This is the fixed half of a spraying drone's folding arm joint, 12,000 a year, used outdoors among chemicals. In mm from the arm's axis at the joint, x outward and y toward the pivot, an octagonal aluminium arm, 34 across flats with a 1.5 wall, ends at x = -20; the moving half turns 120° on a vertical 6 mm pin at (0, 24) with a knuckle 22 high, stops against x = 0 when open and against a line from (-1.2, 35.1) to (-5.6, 42.7) when folded, and its sleeve, which narrows from 34 mm at x = 44 to 33.1 at x = 0, and its 26 mm wire bore lie on the axis. A sliding collar, its radius narrowing 1 in 12 to 19.4 at x = 44, must clamp the halves against 29 N m of upward bending, and a stowage clip turns at (-49, 33) on a 60° cone, 20 wide and 5 high from axis level, under an M6 screw.

Socket, lugs, tongue and clip seat all meet here, so I mould them as one piece in glass-filled nylon, with a slide at each end.

The socket grips 64 mm of arm. It needs draft to leave its slide, so narrow parallel lands on four sides do the locating. Eight 4 mm rivets, two on each of four sides, hold the arm without a bolt across the wires. A thicker band stiffens the socket's mouth.

Two lugs reach 20 mm above and below the axis and leave 22.3 mm for the knuckle. Both are reamed in line after moulding.

The tongue is a half round, open toward the pivot, so the sleeve can swing into it. Outside it has the collar's cone, and tightening the collar wedges tongue and sleeve together.

Solid lugs would sink and warp. Pockets from above and below leave a fan of ribs round the pin and fairly even walls elsewhere.

CAD program (CadQuery, mm):

```python
"""Hinge root."""

import math
import cadquery as cq

DRAFT = 0.6
INNER_AF, INNER_WALL, INNER_START, INNER_LENGTH = 34, 1.5, 80, 300
RIVET_HOLE = 4.1
RIVET_GRIP = 4.5
FOLD_R, FOLD_Y, FOLD_ANGLE = 400, 24, 120
ROOT_START, ROOT_AF, ROOT_CROWN, ROOT_RIVETS, ROOT_BAND = -84, 40, 0.2, (-68, -32), 7
ROOT_PLAY, ROOT_LAND = 0.4, 3
ROOT_FLOOR = INNER_START + INNER_LENGTH - FOLD_R
LUG_HALF, LUG_END, KNUCKLE_HALF, KNUCKLE_D, PIVOT_D = 20, 8.5, 11, 16, 6
SLEEVE_D = 34
TONGUE_END, TONGUE_LIP, TONGUE_PLAY, HINGE_BORE = 44, 4.5, 0.1, 26
PAD_START = 9
STOP_Y = 19.5
STOP_END = 19
CONE_START = 23
CONE_END_R = 19.4
CONE_SLOPE = 1 / 12
CLIP_AT = (-49, 33)
EAR_T = 4
CLIP_EYE_D = 24
CLIP_CONE_D = 20
CLIP_CONE_H = 5
CLIP_CONE_ANGLE = 30
CLIP_HOLE = 7.5


def tan(angle):
    return math.tan(math.radians(angle))


def polar_xy(radius, angle, side=0):
    """The point at that radius along a heading, and side to the left of it."""
    c, s = math.cos(math.radians(angle)), math.sin(math.radians(angle))
    return radius * c - side * s, radius * s + side * c


def octagon_corners(across_flats):
    return [polar_xy(across_flats / 2, angle, across_flats / 2 * tan(22.5)) for angle in range(0, 360, 45)]


def tapered(points, start, end, draft=DRAFT):
    """A polygon that narrows on its way from one height to another."""
    first = cq.Wire.makePolygon([(x, y, start) for x, y in points], close=True)
    last = cq.Wire.makePolygon([(x, y, end) for x, y in points], close=True)
    last = last.offset2D(-abs(end - start) * tan(draft), "intersection")[0]
    return cq.Solid.makeLoft([first, last], True)


def turned(profile):
    """Revolves points (radius, place along the x axis)."""
    return cq.Workplane("XZ").polyline([(x, r) for r, x in profile]).close().revolve(360, (0, 0, 0), (1, 0, 0))


def round_bar(d, start, end, draft=0):
    """A round from start to end, d across at its start, narrowing by the draft."""
    start = cq.Vector(start)
    way = cq.Vector(end) - start
    if draft:
        return cq.Solid.makeCone(d / 2, d / 2 - way.Length * tan(draft), way.Length, start, way)
    return cq.Solid.makeCylinder(d / 2, way.Length, start, way)


def folded(x, y):
    """Where a point of the outer arm lies once it is folded."""
    x, y = polar_xy(x, FOLD_ANGLE, y - FOLD_Y)
    return x, y + FOLD_Y


def cone_radius(x):
    return CONE_END_R + (TONGUE_END - x) * CONE_SLOPE


def throat_radius(x):
    """The tip's sleeve where it lies in the tongue, and shares its draft."""
    return SLEEVE_D / 2 - (TONGUE_END - x) * tan(DRAFT)


def lip_height(x):
    return TONGUE_LIP - (x - LUG_END) * tan(DRAFT)


CONE_TOP_R = cone_radius(CONE_START)
STOP_FACE = [folded(x, STOP_Y) for x in (PAD_START + 1.2, STOP_END)]
ROOT_CREST = CLIP_AT[1] + CLIP_EYE_D / 2


def knuckle_gap():
    """The room between the lugs of the hinge root, opening toward the tip."""
    back, side = KNUCKLE_D / 2 + 1, KNUCKLE_D / 2 + 2
    length, width = back + LUG_END, 2 * KNUCKLE_HALF + 0.3
    growth = 2 * length * tan(DRAFT)
    return (
        cq.Workplane("YZ", origin=(-back, FOLD_Y, 0))
        .rect(2 * side, width)
        .workplane(offset=length)
        .rect(2 * side + growth, width + growth)
        .loft(ruled=True)
    )


def cradle_room():
    """The inside of the tongue: a half round with straight lips, into which the tip swings."""
    d0, d1 = [2 * throat_radius(x) + TONGUE_PLAY for x in (0, TONGUE_END)]
    return (
        cq.Workplane("YZ", origin=(0, TONGUE_LIP / 2, 0))
        .slot2D(TONGUE_LIP + d0, d0)
        .workplane(offset=TONGUE_END)
        .slot2D(TONGUE_LIP + d1, d1)
        .loft(ruled=True)
    )


def root_wire_way():
    """Its mouth is flared for the harness."""
    radius = HINGE_BORE / 2
    return turned([(0, -4), (radius - 0.1, -4), (radius, -2), (radius + 0.4, -0.8), (radius + 1.2, 0), (0, 0)])


def root_socket():
    """The drafted socket, with a parallel land under each row of rivets."""
    depth, seat = ROOT_FLOOR - ROOT_START, (INNER_AF + ROOT_PLAY) / 2
    land = [(ROOT_FLOOR, seat), (ROOT_START + 4, seat), (ROOT_START - 2, seat + 1.5), (ROOT_FLOOR, seat + 1.5)]
    floor_af = 2 * seat + 0.1
    socket = (
        cq.Workplane("YZ", origin=(ROOT_FLOOR, 0, 0))
        .polyline(octagon_corners(floor_af)).close()
        .workplane(offset=-depth)
        .polyline(octagon_corners(floor_af + 2 * depth * tan(DRAFT))).close()
        .loft(ruled=True)
    )
    land_bar = cq.Workplane("XY").polyline(land).close().extrude(ROOT_LAND / 2, both=True)
    for turn in range(0, 360, 90):
        socket = socket.cut(land_bar.rotate((0, 0, 0), (1, 0, 0), turn))
    step = (
        cq.Workplane("YZ", origin=(ROOT_FLOOR, 0, 0))
        .polyline(octagon_corners(INNER_AF - 2 * INNER_WALL)).close()
        .extrude(8, taper=2)
    )
    return socket.union(step).union(round_bar(HINGE_BORE + 0.4, (ROOT_FLOOR, 0, 0), (-4, 0, 0), 1))


def lug_coring():
    """Pockets from above and below: a fan of ribs round the pivot, and an even wall behind the stop, over the knuckle and round wire way and tongue."""
    def fan(start, end, inner, outer):
        about_pivot = [polar_xy(r, angle, side) for r, angle, side in ((inner, start, 1), (outer, start, 1), (outer, end, -1), (inner, end, -1))]
        return [(x, y + FOLD_Y) for x, y in about_pivot]

    corners = [[(x0, y0), (x1, y0), (x1, y1), (x0, y1)] for x0, x1, y0, y1 in ((-9, -2.5, -19, -7), (-9, -2.5, -4.5, 1), (-0.5, 5.5, -19, -11))]
    before_pivot = [(-1, 13.5), (6, 13.5), (6, 20.5), (-1, 17.5)]
    coring = cq.Workplane("XY")
    for cell in (fan(116, 146, 7.6, 21.5), fan(146, 180, 8, 20), fan(180, 214, 8, 19), fan(214, 256, 7.6, 21), before_pivot, *corners):
        coring = coring.union(tapered(cell, LUG_HALF, 1.3, 1))
    tongue_back = (
        cq.Workplane("YZ", origin=(-1, 0, 0))
        .moveTo(0, CONE_TOP_R)
        .threePointArc((-CONE_TOP_R, 0), (0, -CONE_TOP_R))
        .close()
        .extrude(LUG_END + 1)
    )
    return (
        coring
        .cut(round_bar(HINGE_BORE + 5, (-30, 0, 0), (30, 0, 0)))
        .cut(tongue_back)
        .cut(cq.Workplane("YZ", origin=(-9.5, 0, 0)).polyline(octagon_corners(ROOT_AF - 1)).close().extrude(-20))
        .cut(cq.Workplane("XY", origin=(0, FOLD_Y, 0)).rect(25, 27).extrude(KNUCKLE_HALF + 5, taper=1))
        .cut(cq.Workplane("XY", origin=(0, 10, 0)).rect(60, 20.6).extrude(KNUCKLE_HALF, taper=1))
        .mirror("XY", union=True)
    )


def root_section(across_flats, x):
    half, flat = across_flats / 2, across_flats / 2 * tan(22.5)
    crowned = [(flat, -half), (half - ROOT_CROWN, -flat), (half, 0), (half - ROOT_CROWN, flat), (flat, half)]
    return cq.Workplane("YZ", origin=(x, 0, 0)).polyline(crowned + [(-y, -z) for y, z in crowned]).close()


machined = True

ear_x, ear_y = CLIP_AT
lug_block = [(-11.5, -21.5), (LUG_END, -21.5), (LUG_END, FOLD_Y + 1), (4.5, FOLD_Y + 7), folded(PAD_START - 0.6, STOP_Y + 1.4), *STOP_FACE, (-8.5, STOP_FACE[1][1]),
             (-10, ROOT_CREST), (-16, ROOT_CREST), (-22, ROOT_CREST - 7), (-22, 14), (-11.5, 3)]

tongue = turned([(0, 4), (LUG_HALF - 1, 4), (CONE_TOP_R, LUG_END + 1), (CONE_TOP_R, CONE_START), (cone_radius(TONGUE_END - 0.6), TONGUE_END - 0.6), (CONE_END_R - 0.4, TONGUE_END), (0, TONGUE_END)])
below_lips = (
    cq.Workplane("XY")
    .polyline([(0, -30), (50, -30), (50, lip_height(50)), (0, lip_height(0))]).close()
    .extrude(30, both=True)
)
lugs = cq.Workplane("XY").polyline(lug_block).close().extrude(LUG_HALF, taper=DRAFT).mirror("XY", union=True)
# ear for the clip
ear = cq.Workplane("XY", origin=(ear_x, (ear_y + 17) / 2, 0)).rect(CLIP_EYE_D, ear_y - 17).extrude(-EAR_T, taper=1)
rivet_mid = sum(ROOT_RIVETS) / 2

root = (
    tongue.intersect(below_lips)
    .union(root_section(ROOT_AF, ROOT_START).extrude(-ROOT_START - 10))
    .union(root_section(ROOT_AF + 1.6, ROOT_START).extrude(ROOT_BAND))
    .union(lugs)
    .union(ear)
    .union(round_bar(CLIP_EYE_D, (ear_x, ear_y, 0), (ear_x, ear_y, -EAR_T), 1))
    .union(round_bar(CLIP_CONE_D, (ear_x, ear_y, 0), (ear_x, ear_y, CLIP_CONE_H), CLIP_CONE_ANGLE))
    .union(round_bar(13, (rivet_mid, 0, ROOT_AF / 2 - 1), (rivet_mid, 0, ROOT_AF / 2 + 0.8), 10))
)
for room in (root_socket(), knuckle_gap(), cradle_room(), root_wire_way(), lug_coring()):
    root = root.cut(room)
for side in (-1, 1):
    root = root.cut(round_bar(PIVOT_D - 0.6, (0, FOLD_Y, side * LUG_HALF), (0, FOLD_Y, 0), DRAFT))
for end in (-EAR_T, CLIP_CONE_H):
    root = root.cut(round_bar(CLIP_HOLE, (ear_x, ear_y, 0), (ear_x, ear_y, end), -1))
if machined:
    root = root.cut(round_bar(PIVOT_D, (0, FOLD_Y, -LUG_HALF), (0, FOLD_Y, LUG_HALF)))
    rivet_holes = (
        cq.Workplane("XY", origin=(0, 0, ROOT_AF / 2 + 1))
        .pushPoints([(x, 0) for x in ROOT_RIVETS])
        .circle(RIVET_HOLE / 2)
        .extrude(-RIVET_GRIP - 1)
    )
    for turn in range(0, 360, 90):
        root = root.cut(rivet_holes.rotate((0, 0, 0), (1, 0, 0), turn))

result = root
```
